Background: in a four-bar prosthetic knee, this is the rear link between shin and thigh parts. It also hoods the top of the shin column. Datum: lower pivot, z toward the upper pivot, x to the rear.

Requirements:
- Pivots 57.7 mm apart, each on a fixed 10 mm tubular axle. The lug on each is 27.8 mm wide with its washers.
- Loads at proof: 11.9 kN on the upper pivot, 8.6 kN on the lower.
- Front links run outside it, 44 mm apart.
- The shin column inside it is 37 mm wide with a round front. Its lip reaches 46 mm ahead of the lower pivot. Stop against the lip's underside after 3° of backward lean from standing; 2.3 kN.
- The thigh part lands at x −21, z 57, on a face rising 29° to the rear: 1.1 kN each step, 3.8 kN at proof. It must land softly.
- A clip-on cap covers the back.
- A connecting link, up to 7 mm thick, runs from the thigh part down through the lug slot into the shin column.
- The knee bends 175°. On the way this part swings 48° forward over the column, and then back to the stop.
- Outdoor use, 1,500 a year.

The links leave 44 mm and the column needs 37, so the hood is 43 mm outside and 38 inside, with 2.5 mm walls, which thin to 1.6 mm round the front at the top of the lip's room. Walls that thin, next to highly loaded axle seats, call for 7075-T6, milled and anodised. The hollow opens downward and the lug slot upward, so a cutter reaches both.

A 28 mm slot leaves a cheek on each side of the lugs. The axles press into 9.97 mm holes and stop on a shoulder in the far cheek, where the seat is 5 mm long: 5.95 kN/(10 × 5 mm) = 119 MPa. An 8 mm hole behind the shoulder lets the axle be pushed out again.

The roof has a pocket for a polyurethane pad, 28 × 8.5 mm, which takes each step. Inside the hood's mouth a ledge is cut at the 3° stop position, so that it lands flat under the lip and not on an edge. The cheeks narrow to 39.8 mm at the back for the cap, and have pockets for its barbs.

CAD program (CadQuery, mm):

```python
"""Middle section, drawn from the lower pivot.

AXIS_A to AXIS_D, STOP_POINT, LIP_LOW and LEDGE_CUT_X are places in the standing knee: x from the shin tube's axis, z from the knee's lower end.
"""

import math
import cadquery as cq

AXIS_A = cq.Vector(5.5, 208)  # front links to upper section
AXIS_B = cq.Vector(31, 193)  # upper to middle section, under the rear cap
AXIS_C = cq.Vector(22, 136)  # middle to lower section, under the rear cap
AXIS_D = cq.Vector(-18, 94)  # lower section to front links
THIGH_RANGE = 175  # thigh against shin
MIDDLE_LEAN = 9
STOP_POINT, STOP_SLOPE = cq.Vector(12, 196), 20  # underside of the upper section, where the extension bumper bears
AXLE_SEAT, AXLE_STOP_Y, KNOCK_OUT_D = 9.97, 19, 8  # the track is 10 h6, so the press comes off the cheeks' holes; the far one is the axle's stop
EDGE_BREAK = 0.3
HOOD_HALF, HOOD_AXIS_X, HOOD_BEND_Z, HOOD_BEND_R, HOOD_BEND = 21.5, -28.5, 20, 4, 22
HOOD_RIM, HOOD_RIM_SLOPE, HOOD_CHAMFER = 10.3, 22, 0.6
CREASE_POINT, CREASE_SLOPE, ROOF_R = cq.Vector(-26.7, 43), 48, 28
ROOF_SLOPE = STOP_SLOPE + MIDDLE_LEAN
CAVITY_AXIS_X, CAVITY_HALF, CAVITY_BEND_Z, CAVITY_BEND_R, CAVITY_BACK, CAVITY_FILLET = -24, 19, 23.5, 2, -8, 6.2
LEDGE_LOW, LIP_ROOM_LOW, LIP_ROOM_TOP = 9, 16.5, 26.5  # the rigid stop, inside the hood's mouth
LEDGE_CUT_X, LEDGE_CUT_R, LEDGE_CUT_H = -2.3, 18.8, 4.5  # about the column as it stands at the stop, so that the ledge lies flat under the lip
SLOT_HALF, SLOT_FRONT, SLOT_R = 14, -14, 5.2
ROOT_ROOM_FRONT, ROOT_ROOM_L, ROOT_ROOM_R = 7, 10, 3  # behind the bumper's middle; it frees the lug's root from the slot's round corners
WEB_FRONT, WEB_LOW, WEB_HIGH = -0.3, 10, 17
CHEEK_HALF = 19.9  # under the cap
EAR_R = 8.6
EAR_BLEND_R = 6.5
BUMPER_L = 28
BUMPER_W = 8.5
BUMPER_R = 3.5
BUMPER_T = 4.2
BUMPER_AHEAD = 2
CATCHES, CATCH_Z, CATCH_W, CATCH_DEPTH = [(-2.4, 42), (4.5, 36)], 29, 5.2, 3.5  # pockets (x, length) in the cheeks; the cap's barbs catch in the front ones
CAP_TOP = cq.Vector(0.7, 58.2)
CAP_TOP_R = 8.7
CAP_LOW_R = 10.4
CAP_BACK_R = 210
CAP_WALL = 1.5
CAP_PLAY = 0.1
CAP_FRONT = [(-9.7, 68), (-6.2, 22), (-7.1, -12)]
LIP_LOW = 157.7


def turned(vector, angle):
    """A vector of a side view, turned by an angle."""
    c, s = math.cos(math.radians(angle)), math.sin(math.radians(angle))
    return cq.Vector(vector.x * c - vector.y * s, vector.x * s + vector.y * c)


def towards(angle, length=1):
    """A vector in a side view, at an angle from the rear direction."""
    return turned(cq.Vector(length, 0), angle)


def seen_from(origin, lean, point):
    """A place (x, z) of the knee, in the frame of a section that leans back."""
    return turned(point - origin, lean)


def crossing(p, p_angle, q, q_angle):
    """Where two lines of a side view meet."""
    p, q = cq.Vector(p), cq.Vector(q)
    u, v = towards(p_angle), towards(q_angle)
    return p + u * ((q - p).cross(v).z / u.cross(v).z)


def wrapping_arc(p, p_radius, q, q_radius, radius):
    """Three points of the arc that wraps two circles, on the left of the way from p to q."""
    a, b, span = radius - p_radius, radius - q_radius, (q - p).Length
    centre = p + turned((q - p).normalized(), -math.degrees(math.acos((a * a + span * span - b * b) / (2 * a * span)))) * a
    return [centre + (point - centre).normalized() * radius for point in (p, (p + q) * 0.5, q)]


def rear_link_swing(thigh):
    """How far the middle section leans back from its standing place, when the thigh has turned so far against the shin."""
    rear, front = AXIS_B - AXIS_C, (AXIS_A - AXIS_D).Length
    span = AXIS_D - turned(AXIS_A - AXIS_B, -thigh) - AXIS_C
    spread = math.degrees(math.acos((rear.Length**2 + span.Length**2 - front**2) / (2 * rear.Length * span.Length)))
    link = turned(span, -spread)
    return math.degrees(math.atan2(link.cross(rear).z, link.dot(rear)))


MIDDLE_B = seen_from(AXIS_C, MIDDLE_LEAN, AXIS_B)
ORIGIN = cq.Vector(0, 0)
STOP_LEAN = MIDDLE_LEAN + rear_link_swing(THIGH_RANGE)  # 3 degrees past its standing place: free in stance, and the rigid stop of extension too
BUMPER_TOP = seen_from(AXIS_C, MIDDLE_LEAN, STOP_POINT) - towards(ROOF_SLOPE, BUMPER_AHEAD)
BUMPER_SEAT = cq.Location((BUMPER_TOP.x, 0, BUMPER_TOP.y), (0, 1, 0), -ROOF_SLOPE) * cq.Location((0, 0, -BUMPER_T))
LEDGE_SEAT = cq.Location((0, 0, 0), (0, 1, 0), -STOP_LEAN) * cq.Location((LEDGE_CUT_X - AXIS_C.x, 0, LIP_LOW - AXIS_C.y))


def round_fronted(axis_x, half, bend_z, bend_radius, bend, back):
    """A slab whose front is a full round that rises, and then bends back."""
    start, knee = cq.Vector(axis_x, -20), cq.Vector(axis_x, bend_z)
    after = knee + cq.Vector(bend_radius, 0) + towards(180 - bend, bend_radius)
    end = after + towards(90 - bend, 60)

    def path(y):
        return (
            cq.Workplane("XZ", origin=(0, y, 0))
            .moveTo(start.x, start.y)
            .lineTo(knee.x, knee.y)
            .tangentArcPoint(after, relative=False)
            .lineTo(end.x, end.y)
        )

    front = (
        cq.Workplane("XY", origin=(axis_x, 0, start.y))
        .moveTo(0, half)
        .threePointArc((-half, 0), (0, -half))
        .close()
        .sweep(path(0), transition="transformed")
    )
    rest = path(half).lineTo(40, end.y).lineTo(40, start.y).close().extrude(2 * half)
    behind = cq.Workplane("YZ", origin=(back, 0, 0)).rect(200, 200).extrude(100)
    return front.union(rest).cut(behind)


def rounded_block(length, width, radius, height, place):
    """A block with round upright corners, on the middle of its underside."""
    return (
        cq.Workplane("XY")
        .box(length, width, height, centered=(True, True, False))
        .edges("|Z")
        .fillet(radius)
        .translate(place)
    )


def cap_back(inset):
    return wrapping_arc(CAP_TOP, CAP_TOP_R - inset, ORIGIN, CAP_LOW_R - inset, CAP_BACK_R - inset)


def behind_cap_edge(shift, near, far):
    """All behind the cap's front edge, between two planes of y."""
    edge = [(x + shift, z) for x, z in CAP_FRONT]
    return (
        cq.Workplane("XZ", origin=(0, far, 0))
        .moveTo(*edge[0])
        .threePointArc(edge[1], edge[2])
        .lineTo(20, edge[2][1])
        .lineTo(20, edge[0][1])
        .close()
        .extrude(far - near)
    )


def middle_form():
    """The middle section's outside."""
    inset = CAP_WALL + CAP_PLAY
    back, low = cap_back(inset), cq.Vector(0, inset - CAP_LOW_R)
    rim, top = towards(-90 - HOOD_RIM_SLOPE, HOOD_RIM), CAP_TOP + towards(90 + ROOF_SLOPE, CAP_TOP_R - inset)
    front = HOOD_AXIS_X - HOOD_HALF - 2
    roof_axis = CREASE_POINT + towards(CREASE_SLOPE - 90, math.sqrt(ROOF_R**2 - HOOD_HALF**2))
    rim_rear = crossing(rim, -HOOD_RIM_SLOPE, low, 0)
    rim_front = crossing(rim, -HOOD_RIM_SLOPE, (front, 0), 90)
    roof_front = crossing(top, ROOF_SLOPE, (front, 0), 90)
    side = HOOD_HALF + 1

    middle = (
        cq.Workplane("XZ", origin=(0, side, 0))
        .moveTo(back[0].x, back[0].y)
        .threePointArc(back[1], back[2])
        .tangentArcPoint(low, relative=False)
        .lineTo(rim_rear.x, rim_rear.y)
        .lineTo(rim_front.x, rim_front.y)
        .lineTo(roof_front.x, roof_front.y)
        .lineTo(top.x, top.y)
        .close()
        .extrude(2 * side)
    )
    ear = cq.Workplane("XZ", origin=(CAP_TOP.x, side, CAP_TOP.y)).circle(EAR_R).extrude(2 * side)
    middle = middle.union(ear)
    for angle in (135 + ROOF_SLOPE, -30):
        corner = CAP_TOP + towards(angle, EAR_R)
        middle = middle.edges(cq.selectors.NearestToPointSelector((corner.x, 0, corner.y))).fillet(EAR_BLEND_R)

    middle = middle.intersect(round_fronted(HOOD_AXIS_X, HOOD_HALF, HOOD_BEND_Z, HOOD_BEND_R, HOOD_BEND, 20))
    rim_up = towards(90 - HOOD_RIM_SLOPE)
    mouth = middle.faces(cq.selectors.DirectionMinMaxSelector(cq.Vector(rim_up.x, 0, rim_up.y), directionMax=False))
    middle = mouth.edges("not >X").chamfer(HOOD_CHAMFER)

    # the roof is crowned between two creases
    along = towards(CREASE_SLOPE)
    half = ROOF_R - 1
    shoulder = math.sqrt(ROOF_R**2 - half**2)
    crown = (
        cq.Workplane(cq.Plane(origin=(roof_axis.x, 0, roof_axis.y), xDir=(0, 1, 0), normal=(along.x, 0, along.y)))
        .moveTo(-half, shoulder)
        .threePointArc((0, ROOF_R), (half, shoulder))
        .lineTo(half, 50)
        .lineTo(-half, 50)
        .close()
        .extrude(70, both=True)
    )
    middle = middle.cut(crown)

    for near, far in ((CHEEK_HALF, 25), (-25, -CHEEK_HALF)):
        middle = middle.cut(behind_cap_edge(-CAP_PLAY, near, far))
    for y in (-CHEEK_HALF, CHEEK_HALF):
        for x, length in CATCHES:
            middle = middle.cut(
                cq.Workplane("XZ", origin=(x, y, CATCH_Z)).slot2D(length, CATCH_W, 90).extrude(CATCH_DEPTH, both=True)
            )
    return middle


def hood_room():
    """Open from below: the hollow for the column, the mouth under the ledge, and the slot for the lower lug."""
    hollow = (
        round_fronted(CAVITY_AXIS_X, CAVITY_HALF, CAVITY_BEND_Z, CAVITY_BEND_R, 90 - ROOF_SLOPE, CAVITY_BACK)
        .faces(">X")
        .edges("not <Z")
        .fillet(CAVITY_FILLET)
    )
    mouth = (
        cq.Workplane("XY", origin=((HOOD_AXIS_X + CAVITY_AXIS_X) / 2, 0, LEDGE_LOW))
        .slot2D(CAVITY_AXIS_X - HOOD_AXIS_X + 2 * CAVITY_HALF, 2 * CAVITY_HALF)
        .extrude(-25)
    )
    slot = rounded_block(28, 2 * SLOT_HALF, CAVITY_FILLET, 40, (WEB_FRONT - 14, 0, WEB_HIGH + 1 - 40))
    under_web = cq.Workplane("XY").box(40, 2 * SLOT_HALF, 25).translate((0, 0, WEB_LOW - 25 / 2))
    return hollow.union(mouth).union(slot).union(under_web)


def lug_room():
    """Open from above: the slot for the upper lug and the connecting link."""
    return rounded_block(50, 2 * SLOT_HALF, SLOT_R, 55, (SLOT_FRONT + 25, 0, WEB_HIGH))


def roof_pockets():
    """Square to the roof, from the bumper's seat up."""
    bumper = rounded_block(BUMPER_W, BUMPER_L, BUMPER_R, BUMPER_T, (0, 0, 0))
    root = rounded_block(ROOT_ROOM_L, 2 * SLOT_HALF, ROOT_ROOM_R, BUMPER_T, (ROOT_ROOM_FRONT + ROOT_ROOM_L / 2, 0, 0))
    return [bumper, root]


middle = middle_form().cut(hood_room()).cut(lug_room())
for pocket in roof_pockets():
    middle = middle.cut(cq.Workplane(obj=pocket.val().moved(BUMPER_SEAT)))

# the ledge's face, and over it the room that the column's lip swings in
ledge_cut = cq.Workplane("XY").circle(LEDGE_CUT_R).extrude(LEDGE_CUT_H)
middle = middle.cut(cq.Workplane(obj=ledge_cut.val().moved(LEDGE_SEAT)))
middle = middle.cut(
    cq.Workplane("XY", origin=(HOOD_AXIS_X, 0, LIP_ROOM_LOW)).circle(CAVITY_HALF).extrude(LIP_ROOM_TOP - LIP_ROOM_LOW)
)

for place in (ORIGIN, MIDDLE_B):
    seat = cq.Workplane("XZ", origin=(place.x, AXLE_STOP_Y, place.y)).circle(AXLE_SEAT / 2).extrude(2 * HOOD_HALF)
    knock_out = cq.Workplane("XZ", origin=(place.x, HOOD_HALF + 1, place.y)).circle(KNOCK_OUT_D / 2).extrude(2 * HOOD_HALF)
    edge_break = cq.Solid.makeCone(
        AXLE_SEAT / 2 + EDGE_BREAK,
        AXLE_SEAT / 2,
        EDGE_BREAK,
        cq.Vector(place.x, -CHEEK_HALF, place.y),
        cq.Vector(0, 1, 0),
    )
    middle = middle.cut(seat).cut(knock_out).cut(cq.Workplane(obj=edge_break))

result = middle
```
